On a ride-on trolley, the rider holds on to an upright that also carries the control box and steadies a spray boom. Heights are from its lower end, which is welded to the chassis. The floor's top is at 28 mm, and gussets support the upright up to 118 mm. The control box's bracket is welded on at 1,653 mm. Clamps for the boom and a filter grip it at 1,463 and 1,129 mm, with M6 bolts 24 mm each side of the axis. A 7 mm control cable must come down protected and leave on the rider's side at 93 mm, through a grommet for a 16 mm hole. The rider may pull 300 N at the top. Wet, with chemicals; 100 a year.

Clamps should not turn on the upright, and the cable needs cover, so a square hollow tube does both jobs. At 40 mm across it leaves 1 mm beside the clamp bolts.

The wall is 3 mm S235. A pull of 300 N at the top gives 300 × 1.535 = 460 N m above the gussets, about 96 MPa. The weakest section is at the cable hole, where the moment is 468 N m. Even without help from the gussets that is about 135 MPa, against a yield of 235 MPa.

The piece is sawn to 1,653 mm, and the 16 mm hole is drilled through one wall only, so the opposite wall stays whole. Both ends stay square for welding. Powder coating follows once the chassis is welded.

CAD program (CadQuery, mm):

```python
"""Post."""

import cadquery as cq

FRAME_TOP = 232
BEARER_H = 25
FRAME_BOTTOM = FRAME_TOP - BEARER_H
POST = 40
POST_WALL = 3
POST_TOP = 1860
GROMMET_HOLE = 16
POST_HOLE_Z = 300


def hollow_section(w, h, wall, length):
    outer = cq.Workplane("XY").rect(w, h).extrude(length).edges("|Z").fillet(1.5 * wall)
    inner = (
        cq.Workplane("XY")
        .rect(w - 2 * wall, h - 2 * wall)
        .extrude(length)
        .edges("|Z")
        .fillet(0.5 * wall)
    )
    return outer.cut(inner)


post = hollow_section(POST, POST, POST_WALL, POST_TOP - FRAME_BOTTOM)
grommet_hole = (
    cq.Workplane("XZ")
    .center(0, POST_HOLE_Z - FRAME_BOTTOM)
    .circle(GROMMET_HOLE / 2)
    .extrude(POST)
)

result = post.cut(grommet_hole)
```
